- A ledge under a quick clamp, on which a probe carrier's dovetail foot comes to rest when it is dropped in from above.
- Datum: the left fixing screw's axis, on the flat underside of the clamp's fixed half; x right, y ahead.
- Two M3 x 35 screws come down through the fixed half, which is 30 mm high, at x 0 and 35.5, y 0.
- The foot stands between x -8 and 52, from y 3.5 to 8.
- A moving jaw, x 52 to 59, slides 0.2 mm above the underside and must stay free.
- Load: 30 N downward from probe, water and cable.
- Wet with couplant.
- One per crawler, 100 a year.

The foot needs a floor that it cannot miss, so the ledge reaches 12 mm ahead of the screws, 4 mm past the foot's front. It starts 10 mm left of the first screw and is 89 mm long, which takes it under the whole foot and on past the jaw.

The screws set the thickness. They come out 5 mm below the fixed half, so a 5 mm bar takes their full length in ten turns of thread and they end flush. The load hardly counts: 30 N at 12 mm over this section gives about 1 MPa.

The top is one flat plane, level with the fixed half's underside, so the jaw keeps its 0.2 mm. It is a plain bar with rounded corners and two tapped holes, milled from 6061 and anodised.

CAD program (CadQuery, mm):

```python
"""Holder sill. The brief's datum lies at x -24, y 79, z 70 here; the axes point the same way."""

import cadquery as cq

BRACKET_FRONT = 76
HOLDER_X = -37
HOLDER_FRONT = 87
HOLDER_Z = 70
SILL_SCREWS = [(-24, 79), (11.5, 79)]


def panel(u0, u1, v0, v1, r):
    return cq.Sketch().rect(abs(u1 - u0), abs(v1 - v0)).vertices().fillet(r).moved(
        cq.Location(cq.Vector((u0 + u1) / 2, (v0 + v1) / 2, 0))
    )


SILL_T = 5

sill = (
    cq.Workplane("XY", origin=(0, 0, HOLDER_Z - SILL_T))
    .placeSketch(panel(HOLDER_X + 3, 55, BRACKET_FRONT - 0.5, HOLDER_FRONT + 4, 1.5))
    .extrude(SILL_T)
)
sill = (
    sill.cut(
        cq.Workplane("XY", origin=(0, 0, HOLDER_Z - SILL_T))
        .pushPoints(SILL_SCREWS)
        .circle(3 / 2)
        .extrude(SILL_T)
    )
)

result = sill
```
